A cable chain lies on its side on top of a machine's top plate and follows a gantry over 206 mm. Its fixed end needs a holder. Origin on the plate's surface, at the front end of the chain's end piece; x = 0 is the end piece's back face, y runs toward the rear, mm.
- The end piece is 20 long and 24 high, starts 1 above the plate and has two 3.4 holes at y = 10, heights 9 and 17.
- The chain and its loop lie on the side of negative x.
- The plate has M4 threads at x = 14, y = 9 and 27.
- A lid's inner face is 38 above the plate.
- The chain weighs 45 g without its cables.
- Dry and hidden under the lid, 15 to 35 °C.
- One per machine, 150 a year.

An upright face for the chain and a flat one for the plate make an L, so this is a strip of 2 mm steel DC01, laser-cut, folded once and zinc plated. The load is little more than a light chain and its cables.

The upright is 24 high and 36 long, and backs the whole length of the end piece. It has two M3 threads at heights 9 and 17. In 2 mm of steel they get four turns, so no nuts are needed behind them. The lower thread starts 3.5 above the bend, where the sheet is flat.

The foot reaches 22 from the chain's face and points away from the chain. Its two M4 screws can be reached from above, and nothing sticks out into the moving loop.

The part in CadQuery (millimetres):

```python
"""Chain anchor, in the machine's coordinates: the brief's origin lies at x = 278, y = -88, z = 607."""

import cadquery as cq

FRAME_Z = 597
FRAME_T = 10
FRAME_TOP = FRAME_Z + FRAME_T
BRACKET_T = 2
CHAIN_W, CHAIN_END = 24, 20
ANCHOR_X, Y_CHAIN_Y = 278, -88
CLEARANCE = {4: 4.5}

x, z = ANCHOR_X + BRACKET_T, FRAME_TOP + BRACKET_T

# Sheet bent along a line of corners
anchor = (
    cq.Workplane("XZ", origin=(0, Y_CHAIN_Y + 18, 0))
    .moveTo(x, z + 22)
    .lineTo(x, z + BRACKET_T)
    .tangentArcPoint((x + BRACKET_T, z), relative=False)
    .lineTo(x + 20, z)
    .lineTo(x + 20, z - BRACKET_T)
    .lineTo(x + BRACKET_T, z - BRACKET_T)
    .tangentArcPoint((x - BRACKET_T, z + BRACKET_T), relative=False)
    .lineTo(x - BRACKET_T, z + 22)
    .close()
    .extrude(36 / 2, both=True)
)

# Anchor screw
anchor_holes = (
    cq.Workplane("XY", origin=(ANCHOR_X + 14, Y_CHAIN_Y + 18, FRAME_TOP))
    .rarray(1, 18, 1, 2)
    .circle(CLEARANCE[4] / 2)
    .extrude(BRACKET_T)
)

# Chain screw
chain_holes = (
    cq.Workplane("YZ", origin=(ANCHOR_X, Y_CHAIN_Y + CHAIN_END / 2, FRAME_TOP + CHAIN_W / 2 + 1))
    .rarray(1, 8, 1, 2)
    .circle(3 / 2)
    .extrude(5)
)

result = anchor.cut(anchor_holes).cut(chain_holes)
```
